- Closes a servo bay flush with the skin and carries the servo, so both come out together.
- Datum: middle of the window on the outer face; x along the pushrod, y across, z inward, in mm.
- Window 58 × 47, corner radius 4. A ledge 1.5 inside it, only in the four corners (beyond x = ±20.7 and y = ±15.5), has pilot holes for 2.2 mm tapping screws on 49 × 38.
- Servo body 40 × 20 × 26, lying on its side. Shaft parallel to y, at x = −10, z = 11.5. Its ears seat at y = −0.5, with holes on 48 × 10 for 2.9 mm tapping screws.
- The servo's arm, 2.66 thick and tapering from 9 wide at the shaft to 6 at the pin, swings in the plane y = 12.5, up to 40° from straight outward. Its pin is 24 from the shaft, outside the skin.
- Rod force up to 160 N along x. Rain and sun.
- 240 a year.

I make lid and servo mount as one piece, so that no joint between them can work loose. Sintered PA12 gives the plate and its standing posts in a single build.

The plate is 57 × 46 mm, 0.5 mm clear of the window all round, and 1.5 mm thick to lie flush on the ledge. Four 2.4 mm holes take its screws.

Two posts, 7.4 × 8.5 mm, stand 40.6 mm apart, so the 40 mm body drops between them and its ears screw to their faces. Each post has two 2.3 mm pilot holes. If one post took the whole 160 N, 10 mm above the plate, it would see about 21 MPa, under half of what PA12 bears.

A plain plate would be too weak under the posts. The rod pulls 13 mm outside it, which the posts, 48 mm apart between centres, pass on as 44 N up and down. Between screws 38 mm apart that makes about 390 N mm, or 70 MPa in a strip 15 mm wide, where PA12 bears about 48. So each short edge has a rib on the inside, 1.2 mm thick and 6 mm high, from y = −15 to 15. It clears the servo's ears, which end at x = ±27, by 0.3 mm, and brings the stress under 25 MPa. It also runs past the end of the arm's slot, where only 3 mm of plate is left.

The arm leaves through a slot only 4 mm wide, to let little rain in, and 31 mm long. At 40° the arm still has about 1.4 mm left at the end.

The model, in build123d:

```python
"""Servo hatch left."""

from functools import cache
from build123d import *

ARM_Y = 5
SERVO_AT, SERVO_HOLES = (-10, 7.5, 11.5), [(x, z) for x in (-14, 34) for z in (-5, 5)]  # its shaft on the hatch; standard servo, holes on 48 x 10
POCKET, POCKET_R, HATCH_T, HATCH_SCREWS = (58, 47), 4, 1.5, (49, 38)


def block(x0, x1, y0, y1, z0, z1):
    return Solid.make_box(abs(x1 - x0), abs(y1 - y0), abs(z1 - z0), Plane((min(x0, x1), min(y0, y1), min(z0, z1))))


def peg(d, start, end):
    """A cylinder from one point to another."""
    run = Vector(end) - Vector(start)
    return Solid.make_cylinder(d / 2, run.length, Plane(origin=start, z_dir=run))


HORN_Y = SERVO_AT[1] + ARM_Y


def servo_posts():
    """The two posts that a servo's ears are screwed to."""
    sx, sy, sz = SERVO_AT
    with BuildPart() as posts:
        add([block(side * 20.3, side * 27.7, sy - 16.5, sy - 8, 1, sz + 9) for side in (-1, 1)])
        add([peg(2.3, (sx + x, sy, sz + z), (sx + x, sy - 20, sz + z)) for x, z in SERVO_HOLES], mode=Mode.SUBTRACT)
    return posts.part


@cache
def make_servo_hatch_left():
    with BuildPart() as hatch:
        with BuildSketch():
            RectangleRounded(POCKET[0] - 1, POCKET[1] - 1, POCKET_R - 0.5)
            with Locations((SERVO_AT[0], HORN_Y)):
                RectangleRounded(31, 4, 1, mode=Mode.SUBTRACT)
            with GridLocations(*HATCH_SCREWS, 2, 2):
                Circle(1.2, mode=Mode.SUBTRACT)
        extrude(amount=HATCH_T)
        add(servo_posts())
        add([block(side * 27.3, side * 28.5, -15, 15, 1, HATCH_T + 6) for side in (-1, 1)])  # ribs that stiffen the plate under the posts, clear of the servo's ears
    return hatch.part


result = make_servo_hatch_left()
```
